- Job: turns a reducer's torque into the equal travel of four gripper racks.
- Datum: the gripper's front face; all depths are measured back from it.
- Bearings 6 × 13 × 5: one in a front plate, at 0.8 to 5.8 mm; one in the housing, at 15 to 20 mm. The front plate must lift off with the shaft and racks still in mesh.
- Racks: module 0.6, 20°, reference lines 4.98 mm from the axis, at 0, 90, 180 and 270°, all cut alike. One pair lies at 6.0 to 10.0 mm, the other at 10.4 to 14.4 mm.
- Coupling: clamp hub with a 6 mm D-bore, flat 2.5 mm from the axis, at 21.2 to 26.4 mm.
- Torque up to 1.6 N m, which two racks may take alone; about 95° of turn, 50 rpm.
- Grease, -60 to +200 °C. 200 a year.

Four equal racks at 90° only mesh together if the tooth count divides by four. Sixteen teeth of module 0.6, shifted by 0.3, fit the given rack lines. The shift also removes the slight undercut that 16 teeth would have.

At 1.6 N m each of two working racks takes 1600 / 2 / 4.8 = 167 N, so the teeth are hardened. The shaft is 420 stainless: turned, flatted, hobbed, hardened, and ground on its journals. For hobbing and grinding it runs between centres, so each end has a 1.6 mm centre hole with a 60° cone, 3.35 mm wide at its mouth. A plain hole would bear on its edge alone, and the journals would not grind true. The centre's point reaches 1.675 / tan 30° = 2.9 mm in, so the holes are 3.5 mm deep. The toothed length is 8.4 mm and serves both levels of racks. Collars of 7.6 mm beside it lie below the tooth roots, so the hob runs out freely, and they form the bearing shoulders.

The front journal is 6.005 mm and holds its bearing by a press fit. The rear one is 5.99 mm and slides, so the shaft comes out with the front plate. The rear end has a 5.8 mm long flat for the coupling. At the flat, taken as a 5.5 mm round, the torque makes 16 × 1600 / (π × 5.5³) = 49 MPa of shear. The rear centre hole ends 2.3 mm short of the flat's front end, where the torque is full.

CAD program (build123d, mm):

```python
"""Pinion shaft. Its front end is at z = 0, 0.5 mm behind the gripper's front face, and it runs back along -z."""

import math
from build123d import *

K5, G6 = 0.005, -0.01  # journals on which a bearing is pressed, or slides
LEAD = 0.3  # chamfer on the shaft's ends
B686 = (6, 13, 5)
MODULE, PINION_Z, PINION_SHIFT = 0.6, 16, 0.3
PITCH_R = MODULE * PINION_Z / 2
BACKLASH = 0.03  # taken off every tooth
PINION_STEPS = [(B686[0] + K5, 5.3, LEAD), (7.6, 0.4, 0), (MODULE * (PINION_Z + 2 + 2 * PINION_SHIFT), 8.4, 0.4), (7.6, 0.4, 0),
                (B686[0] + G6, 12, LEAD)]  # diameter, length, chamfer
CENTRE_D, CENTRE_MOUTH, CENTRE_DEEP = 1.6, 3.35, 3.5  # in both ends, for hobbing and grinding; deeper than the centre's point reaches
CENTRE_CONE = (CENTRE_MOUTH - CENTRE_D) / 2 / math.tan(math.radians(30))  # length of the 60 degree cone
COUPLING_BORE, COUPLING_FLAT = 6, 2.5  # D-bores
SHAFT_FLAT, SHAFT_FLAT_L = COUPLING_FLAT - 0.02, 5.8
DOWN = (Align.CENTER, Align.CENTER, Align.MAX)


def polar(radius, angle):
    return radius * math.cos(math.radians(angle)), radius * math.sin(math.radians(angle))


def bore(d, depth, lead=0.0):
    Cylinder(d / 2, depth, align=DOWN, mode=Mode.SUBTRACT)
    if lead:
        Cone(d / 2, d / 2 + lead, lead, align=DOWN, mode=Mode.SUBTRACT)


def shaft_flat(end, align):
    """The flat that the coupling's D-bore drives by, from a shaft's end."""
    with Locations((0, SHAFT_FLAT, end)):
        Box(COUPLING_BORE, COUPLING_BORE, SHAFT_FLAT_L, align=(Align.CENTER, Align.MIN, align), mode=Mode.SUBTRACT)


def step_ends(steps):
    """z at the front of each step of a shaft, and at its rear end."""
    return [-sum(step[1] for step in steps[:k]) for k in range(len(steps) + 1)]


def shaft_points(steps):
    """Radius and z along a stepped shaft; a step's chamfer goes on those of its corners that stand out."""
    ends, points = step_ends(steps), []
    for k, (d, _, c) in enumerate(steps):
        before = steps[k - 1][0] if k else 0
        after = steps[k + 1][0] if k + 1 < len(steps) else 0
        points += [(d / 2 - c, ends[k]), (d / 2, ends[k] - c)] if c and d - before > 2 * c else [(d / 2, ends[k])]
        points += [(d / 2, ends[k + 1] + c), (d / 2 - c, ends[k + 1])] if c and d - after > 2 * c + 0.2 else [(d / 2, ends[k + 1])]
    return points


def shaft_section(steps):
    points = shaft_points(steps)
    with BuildSketch(Plane.XZ) as section:
        Polygon((0, 0), *points, (0, points[-1][1]), align=None)
    return section.sketch


def half_tooth(module, teeth, shift, thinner, radius):
    """Half the angle that an involute tooth of 20 degrees takes up at a radius."""
    pressure = math.radians(20)
    base = module * teeth / 2 * math.cos(pressure)
    there = math.acos(base / max(radius, base))
    thick = module * (math.pi / 2 + 2 * shift * math.tan(pressure)) - thinner
    return math.degrees(thick / (module * teeth) + math.tan(pressure) - pressure - math.tan(there) + there)


def gear_outline(module, teeth, shift, thinner, addendum=1.0, dedendum=1.25):
    """A spur gear with a tooth on +x."""
    pitch = module * teeth / 2
    tip, root = pitch + module * (addendum + shift), pitch - module * (dedendum - shift)
    foot = max(root, pitch * math.cos(math.radians(20)))
    radii = (foot, (foot + tip) / 2, tip)
    halves = [half_tooth(module, teeth, shift, thinner, r) for r in radii]
    with BuildSketch() as gear:
        with BuildLine():
            for k in range(teeth):
                a, step = 360 * k / teeth, 360 / teeth
                for side in (-1, 1):
                    ThreePointArc(*[polar(r, a + side * h) for r, h in zip(radii, halves)])
                    if foot > root:
                        Line(polar(root, a + side * halves[0]), polar(foot, a + side * halves[0]))
                ThreePointArc(polar(tip, a - halves[2]), polar(tip, a), polar(tip, a + halves[2]))
                ThreePointArc(polar(root, a + halves[0]), polar(root, a + step / 2), polar(root, a + step - halves[0]))
        make_face()
    return gear.sketch


ends = step_ends(PINION_STEPS)
with BuildPart() as pinion:
    revolve(shaft_section(PINION_STEPS), Axis.Z)
    with BuildSketch(Plane.XY.offset(ends[2])):
        Circle(PITCH_R + 2 * MODULE)
        add(gear_outline(MODULE, PINION_Z, PINION_SHIFT, BACKLASH, addendum=1.05), mode=Mode.SUBTRACT)
    extrude(amount=ends[3] - ends[2], mode=Mode.SUBTRACT)
    with Locations(Plane.XY, Plane((0, 0, ends[-1]), x_dir=(1, 0, 0), z_dir=(0, 0, -1))):
        bore(CENTRE_D, CENTRE_DEEP)
        Cone(CENTRE_D / 2, CENTRE_MOUTH / 2, CENTRE_CONE, align=DOWN, mode=Mode.SUBTRACT)
    shaft_flat(ends[-1], Align.MIN)

result = pinion.part
```
